- Job: the upright of a multi-wire saw. It holds the roller frame above and guides the rising work table below.
- Datum: floor, machine middle, and the column's front face (y = 0, front is minus).
- Bed: flat top at z = 280.
- Roller frame: sits flat against the front face, centred at z = 1,545. Four spindle drives of 170 mm diameter pass beside the column at x = ±360, z = 1,390 and 1,700, and reach 376 mm behind the face.
- Table guides: two size 35 rails, 34 wide and 540 long, at x = ±160, centred at z = 555, with M8 screws every 80 mm. Their carriages are 70 wide, and the table's slide runs 55 mm ahead of the face.
- Table travel: 220 mm, between two stops screwed to the front at x = 0, z = 330 and 816. Beside them sit two limit switches, at z = 350 and 796, whose cables go back through the front wall.
- Loads: roller frame 800 kg, centre about 250 mm ahead of the face; a couple of 0.7 kN m from the table.
- Cables and hoses run up the back; an air hose reaches the frame at x = 0, z = 1,700.
- 40 a year.

Stiffness decides here. A closed box of grey iron, 440 x 330 mm with 25 mm walls and three cross ribs, is sand cast. Each room has a 220 x 200 mm window at the back for its core.

At a window the section has 4.5 x 10⁸ mm⁴. The roller frame's weight acts 400 mm ahead of its neutral axis: 3.1 kN m, plus the table's 0.7. That gives 3.8 x 10⁶ x 193/4.5 x 10⁸ = 1.6 MPa.

The head flange is 540 mm wide and clears the spindle drives by 5 mm each side. Its eight M16 holes lie outside the box, so the screws go in from behind. The foot has a nose that reaches forward between the rails and takes two of the eight foot screws.

Rail pads, stop pads and head stand 10 mm proud, so the rest of the front stays as cast. A 5 mm ledge beside the left rail is the edge it is aligned to. Holes for 12 mm dowels fix both joints after alignment.

CAD program (FreeCAD, mm):

```python
"""Column."""

import math
import FreeCAD as App
import Part
from FreeCAD import Vector

SIDES = (-1, 1)  # left, right
CABINET_Y = 800
BED_TOP = 280
COLUMN_X, COLUMN_FRONT, COLUMN_BACK, COLUMN_TOP, CAST_WALL = 220, 10, 340, 1790, 25
COLUMN_FLANGE_X, COLUMN_FOOT, COLUMN_HEAD, COLUMN_SCREW_X = 270, 35, 40, 245
COLUMN_SCREWS = [(s * x, y) for x, y in ((75, -20), (COLUMN_SCREW_X, 165), (COLUMN_SCREW_X, 300), (100, 365)) for s in SIDES]
COLUMN_DOWELS, COLUMN_RIBS, COLUMN_PAD = [(s * COLUMN_SCREW_X, 230) for s in SIDES], (680, 1050, 1420), 10
ROLLER_Z = (1390, 1700)
HEAD_Z = sum(ROLLER_Z) / 2
HEAD_SCREWS = [(s * COLUMN_SCREW_X, HEAD_Z + 130 * (i - 1.5)) for s in SIDES for i in range(4)]
HEAD_DOWELS = [(s * COLUMN_SCREW_X, HEAD_Z) for s in SIDES]
GALLERY_Z = ROLLER_Z[1]
FEED_STROKE = 220
FEED_RAIL_X = 160
FEED_RAIL_Z = 555
FEED_RAIL_L = 540
KNEE_DOG = (340, 586)
RAIL_EDGE = 5
FEED_STOP_Z, FEED_STOP_SCREWS = (KNEE_DOG[0] - 10, KNEE_DOG[1] + FEED_STROKE + 10), [(-18, 0), (18, 0)]
TUBE = 40
REAR_Y = CABINET_Y - TUBE / 2
FLOOR_TRAY_SCREWS = (372, REAR_Y)
NECK_HOLE = 14
SWITCH_SCREWS = [(-15, 0), (15, 0)]
FEED_SWITCH_Z = (FEED_STOP_Z[0] + 20, FEED_STOP_Z[1] - 20)
RAIL_35 = dict(w=34, h=29, waist=25, pitch=80, hole=9, head=14, sink=12, top=55, gap=7.5, wide=70, long=112.4, block=80, bx=50, by=50, tap=8, deep=12)
G14 = 13.16
G18 = 9.73
CLEAR = {3: 3.2, 4: 4.5, 5: 5.5, 6: 6.6, 8: 9, 10: 11, 12: 13.5, 16: 17.5, 20: 22}
COARSE = {3: 0.5, 4: 0.7, 5: 0.8, 6: 1, 8: 1.25, 10: 1.5, 12: 1.75, 16: 2, 20: 2.5, 30: 3.5, G18: 0.907, G14: 1.337}
WAYS = {"x": Vector(1, 0, 0), "y": Vector(0, 1, 0), "z": Vector(0, 0, 1)}


def about(centres, places):
    return [(a + u, b + v) for a, b in centres for u, v in places]


def both(places):
    return [(s * u, v) for s in SIDES for u, v in places]


def point(axis, along, u, v):
    """The point at a distance along the axis, and at u, v across it."""
    return {"x": Vector(along, u, v), "y": Vector(u, along, v), "z": Vector(u, v, along)}[axis]


def boss(d, start, end, at=((0, 0),), axis="z"):
    return [Part.makeCylinder(d / 2, abs(end - start), point(axis, min(start, end), u, v), WAYS[axis]) for u, v in at]


def drill(part, d, start, end, at=((0, 0),), axis="z"):
    return part.cut(boss(d, start, end, at, axis))


def core_size(d, pitch=None):
    return round(d - (pitch or COARSE[d]), 1)


def tap(part, d, mouth, end, at=((0, 0),), axis="z"):
    """A blind thread, with its core hole three pitches deeper."""
    part = drill(part, core_size(d), mouth, end + math.copysign(3 * COARSE[d], end - mouth), at, axis)
    return drill(part, d, mouth, end, at, axis)


def outline(start, end, *corners):
    """An upright prism on a polygon; a third number rounds that corner."""
    points = [Vector(c[0], c[1], start) for c in corners]
    solid = Part.Face(Part.makePolygon(points + points[:1])).extrude(Vector(0, 0, end - start))
    for u, v, radius in (c for c in corners if len(c) == 3):
        middle = Vector(u, v, (start + end) / 2)
        solid = solid.makeFillet(radius, [e for e in solid.Edges if e.CenterOfMass.distanceToPoint(middle) < 0.01])
    return solid


def symmetric(*right_half):
    return [*right_half, *[(-c[0], *c[1:]) for c in reversed(right_half)]]


def oblong(w, h, start, end, radius=0, at=((0, 0),), axis="z"):
    """Blocks centred on their places, with the edges along the axis rounded."""
    solids = []
    for u, v in at:
        size = point(axis, end - start, w, h)
        solid = Part.makeBox(size.x, size.y, size.z, point(axis, start, u - w / 2, v - h / 2))
        if radius:
            edges = [e for e in solid.Edges if abs(e.tangentAt(e.FirstParameter).dot(WAYS[axis])) > 0.9]
            solid = solid.makeFillet(radius, edges)
        solids.append(solid)
    return solids


def rail_holes(r, length):
    count = int((length - 1.5 * r["head"]) // r["pitch"]) + 1
    return [r["pitch"] * (i - (count - 1) / 2) for i in range(count)]


def feed_rail_screws():
    return both([(FEED_RAIL_X, FEED_RAIL_Z + z) for z in rail_holes(RAIL_35, FEED_RAIL_L)])


def column_casting():
    deep, mid, foot = COLUMN_BACK - COLUMN_FRONT, [(0, (COLUMN_FRONT + COLUMN_BACK) / 2)], BED_TOP + COLUMN_FOOT
    floors, edge = (BED_TOP + 10, *COLUMN_RIBS, COLUMN_TOP - 10), -FEED_RAIL_X - RAIL_35["w"] / 2
    solids = oblong(2 * COLUMN_X, deep, BED_TOP, COLUMN_TOP, 15, mid)
    solids.append(outline(BED_TOP, foot, *symmetric((110, -45, 10), (110, 30), (COLUMN_FLANGE_X, 30, 10), (COLUMN_FLANGE_X, 390, 20))))
    solids += oblong(2 * COLUMN_FLANGE_X, 440, 0, COLUMN_HEAD, 15, [(0, HEAD_Z)], "y")
    solids += oblong(50, FEED_RAIL_L, 0, COLUMN_FRONT, 0, both([(FEED_RAIL_X, FEED_RAIL_Z)]), "y")
    solids += oblong(8, FEED_RAIL_L - 10, -RAIL_EDGE, 0, 0, [(edge - 4, FEED_RAIL_Z)], "y")  # reference edge of the left rail
    solids += oblong(70, 22, 0, COLUMN_FRONT, 0, [(0, z) for z in FEED_STOP_Z + FEED_SWITCH_Z], "y")
    solids += boss(40, COLUMN_BACK, COLUMN_BACK + COLUMN_PAD, [(0, z) for z in COLUMN_RIBS], "y")  # pads for the cable trays
    solids += boss(30, foot, BED_TOP + TUBE, [(0, FLOOR_TRAY_SCREWS[0])])
    column = solids[0].multiFuse(solids[1:]).removeSplitter()
    for z0, z1 in zip(floors, floors[1:]):  # rooms between the cross ribs, each with a core window
        column = column.cut(oblong(2 * (COLUMN_X - CAST_WALL), deep - 2 * CAST_WALL, z0 + 10, z1 - 10, 15, mid))
        column = column.cut(oblong(220, 200, COLUMN_BACK - CAST_WALL, COLUMN_BACK, 50, [(0, (z0 + z1) / 2)], "y"))
    column = column.cut(oblong(260, 160, BED_TOP, COLUMN_TOP, 50, mid))
    column = drill(column, 50, -COLUMN_X, COLUMN_X, [(mid[0][1], HEAD_Z)], "x")  # for the lifting bar, and later an oil hose
    column = drill(column, 50, 0, COLUMN_HEAD, [(0, GALLERY_Z)], "y")  # for the air hose
    return column.removeSplitter()


column = column_casting()
column = drill(column, CLEAR[16], BED_TOP, BED_TOP + COLUMN_FOOT, COLUMN_SCREWS)
column = drill(column, 12, BED_TOP, BED_TOP + COLUMN_FOOT, COLUMN_DOWELS)
column = drill(column, CLEAR[16], 0, COLUMN_HEAD, HEAD_SCREWS, "y")
column = drill(column, 12, 0, COLUMN_HEAD, HEAD_DOWELS, "y")
column = tap(column, 8, 0, 22, feed_rail_screws() + about([(0, z) for z in FEED_STOP_Z], FEED_STOP_SCREWS), "y")
column = tap(column, 4, 0, 10, about([(0, z) for z in FEED_SWITCH_Z], SWITCH_SCREWS), "y")
column = drill(column, NECK_HOLE, 0, COLUMN_FRONT + CAST_WALL, [(0, z) for z in FEED_SWITCH_Z], "y")
column = tap(column, 6, COLUMN_BACK + COLUMN_PAD, COLUMN_BACK - 4, [(0, z) for z in COLUMN_RIBS], "y")
column = tap(column, 6, BED_TOP + TUBE, BED_TOP + TUBE - 14, [(0, FLOOR_TRAY_SCREWS[0])])

result = column.removeSplitter()
Part.show(result)
```
